Right side of a benchtop instrument's cabinet; 60 a year. Coordinates are (y back from the door face, z up from the bench), in mm.

- Outer edge: z = 25 to 462, y = 0 to 630; up to z = 551 as far back as y = 456. A clear guard lies on the slope from (0, 478) to (70, 551).
- M4 screws: base (60, 230, 400 and 590; 55); panels (445; 135, 370, 500, 538), (471; 115, 320), (617; 115, 275, 435); roof (560 and 595; 344); frame (41; 450, 466), (79 and 399; 462); buffer (521.5, 410).
- M3 screws for guard strips: (35.1, 506.7), (200, 545.5), (400, 545.5), (5, 462).
- Hinges, M3 screws from outside: (19.5; 156, 172, 371, 387).
- Arm's beam: M5 at (497 and 513; 380), (465 and 545; 358); 4 mm dowels at (465 and 545; 378) must locate it.
- Grommets for 3 mm panels: 20 mm hole (197, 225), 10 mm hole (446, 345).
- Load: up to 6 kg from the beam and its travelling arm; buffer blows of 1.1 J.
- Earth: the instrument runs on 230 V. Toothed washers under the M4 heads at (590, 55) and (471, 115) bite through the wall's paint and bond it to base and panel.

Every neighbour arrives with its own flange or thread, so the wall can stay flat: one laser-cut sheet, brushed, without a fold. Steel of 3 mm suits the grommets and gives the M3 hinge screws six turns of thread, so no nuts are needed behind the hinges. The wall weighs about 7.4 kg.

Screw holes have normal clearance: 4.5 mm for M4, 5.5 for M5, 3.4 for M3. They can't locate the arm's beam, so the dowels do. The front dowel has a hole of 4.02 mm. The rear one has a slot 4.02 mm high and 5 mm long that points to the first. It fixes the beam's angle, while the 80 mm between the dowels need not match exactly. Hole and slot are milled in one set-up, since a laser edge is too rough for that fit.

The corners at (0, 478), (456, 462) and (456, 551) are rounded to 10 mm. Powder coating protects the sheet. The dowels' hole and slot and the hinge threads are masked for it: a coat of 0.06 to 0.1 mm would narrow the 4.02 mm to 3.9 mm or less, and the dowels would not go in.

The part in FreeCAD (millimetres):

```python
"""Right wall."""

import math
import FreeCAD as App
import Part
from FreeCAD import Vector

SIDES = (-1, 1)
CLEAR = {2: 2.4, 3: 3.4, 4: 4.5, 5: 5.5}
DOWEL_SLIP = 4.02
DOWEL_SLOT_L = 5  # of two dowels that locate a piece, the second stands in a slot that points to the first
WALL_T = 3
DEPTH = 630
FOOT_H = 25
WALL_TOP, WALL_KNEE, WALL_SLANT = 551, 478, 70
WALL_STEP, HOUSING_TOP = 456, 462
PORT, PORT_HOLE = (197, 225), 20
FEED_PORT, FEED_HOLE = (446, 345), 10  # the solvent tubes leave through the right wall, in front of the bulkhead
REAR_WALL = 431
BULKHEAD = 455
ROOF_Z = 338
ROOF_T = 12
WALL_TO_PAN = [(y, 55) for y in (60, 230, 400, 590)]
WALL_TO_REAR = [(REAR_WALL + 14, z) for z in (135, 370)]
WALL_TO_UPPER = [(REAR_WALL + 14, z) for z in (500, 538)]
WALL_TO_BULKHEAD = [(BULKHEAD + 16, z) for z in (115, 320)]
WALL_TO_COVER = [(DEPTH - 13, z) for z in (115, 275, 435)]
WALL_TO_ROOF = [(y, ROOF_Z + ROOF_T / 2) for y in (560, 595)]
FRAME_Z = 458
FRAME_W = 20
FRAME_FRONT = 14
GROOVE_PITCH = 8
CORNER_TAIL = 14
CORNER_TAPS = [(7, s * 8) for s in SIDES]
BAR_FRONT = FRAME_FRONT + FRAME_W + CORNER_TAIL
BAR_L = REAR_WALL - 1 - BAR_FRONT
BAR_TAPS = [(s * 160, GROOVE_PITCH / 2) for s in SIDES]
GUARD_R = 10
SLANT = math.atan2(WALL_TOP - WALL_KNEE, WALL_SLANT)
STRIP_T = 10
STRIP_W = 11
BLOCK_SCREW_Z = 462
HINGE_Y = -4.5
HINGE_Z = (164, 379)
HINGE_HOLES = [(24, s * 8) for s in SIDES]
X_BEAM_Y = 505
X_BEAM_TOP = 385
WALL_TO_BEAM = [(X_BEAM_Y + s * y, X_BEAM_TOP - z) for s in SIDES for y, z in ((8, 5), (40, 27))]
BEAM_DOWELS = [(X_BEAM_Y + s * 40, X_BEAM_TOP - 7) for s in SIDES]
X_BUFFER = (521.5, 410)


def shifted(points, by):
    return [(p[0] + by[0], p[1] + by[1]) for p in points]


def on_slant(along, inward=0):
    """y and z of a point on the walls' slanted edge."""
    return along * math.cos(SLANT) + inward * math.sin(SLANT), WALL_KNEE + along * math.sin(SLANT) - inward * math.cos(SLANT)


def near(shape, *points):
    """The edges through the wall's thickness at the given y and z."""
    return [min(shape.Edges, key=lambda e: e.CenterOfMass.distanceToPoint(Vector(WALL_T / 2, *p))) for p in points]


def hole(d, point):
    return Part.makeCylinder(d / 2, WALL_T, Vector(0, *point), Vector(1, 0, 0))


def slot(length, width, point):
    """A slot through the wall, long in y."""
    y, z = point
    r = width / 2
    h = length / 2 - r
    a, b = Vector(0, y - h, z - r), Vector(0, y + h, z - r)
    c, d = Vector(0, y + h, z + r), Vector(0, y - h, z + r)
    wire = Part.Wire([
        Part.LineSegment(a, b).toShape(),
        Part.Arc(b, Vector(0, y + length / 2, z), c).toShape(),
        Part.LineSegment(c, d).toShape(),
        Part.Arc(d, Vector(0, y - length / 2, z), a).toShape(),
    ])
    return Part.Face(wire).extrude(Vector(WALL_T, 0, 0))


STRIP_SCREWS = [on_slant(45, STRIP_W / 2), (200, WALL_TOP - STRIP_W / 2), (400, WALL_TOP - STRIP_W / 2)]
WALL_TO_STRIPS = STRIP_SCREWS + [(STRIP_T / 2, BLOCK_SCREW_Z)]
WALL_TO_FRAME = shifted(CORNER_TAPS, (FRAME_FRONT + FRAME_W, FRAME_Z)) + shifted(BAR_TAPS, (BAR_FRONT + BAR_L / 2, FRAME_Z))
WALL_TO_HINGES = [p for z in HINGE_Z for p in shifted(HINGE_HOLES, (HINGE_Y, z))]
port = True

outline = [(0, FOOT_H), (DEPTH, FOOT_H), (DEPTH, HOUSING_TOP), (WALL_STEP, HOUSING_TOP), (WALL_STEP, WALL_TOP), (WALL_SLANT, WALL_TOP), (0, WALL_KNEE)]
wire = Part.makePolygon([Vector(0, *p) for p in outline + outline[:1]])
wall = Part.Face(wire).extrude(Vector(WALL_T, 0, 0))
wall = wall.makeFillet(GUARD_R, near(wall, (0, WALL_KNEE), (WALL_STEP, HOUSING_TOP), (WALL_STEP, WALL_TOP)))
wall = wall.makeFillet(2, near(wall, (0, FOOT_H), (DEPTH, FOOT_H), (DEPTH, HOUSING_TOP)))

holes = []
for d, points in ((CLEAR[4], WALL_TO_PAN + WALL_TO_REAR + WALL_TO_UPPER + WALL_TO_BULKHEAD + WALL_TO_COVER + WALL_TO_ROOF + WALL_TO_FRAME + [X_BUFFER]),
                  (CLEAR[5], WALL_TO_BEAM), (DOWEL_SLIP, BEAM_DOWELS[:1]), (CLEAR[3], WALL_TO_STRIPS), (3, WALL_TO_HINGES)):
    holes += [hole(d, p) for p in points]
holes.append(slot(DOWEL_SLOT_L, DOWEL_SLIP, BEAM_DOWELS[1]))
if port:
    holes.append(hole(PORT_HOLE, PORT))
    holes.append(hole(FEED_HOLE, FEED_PORT))

result = wall.cut(holes)
Part.show(result)
```
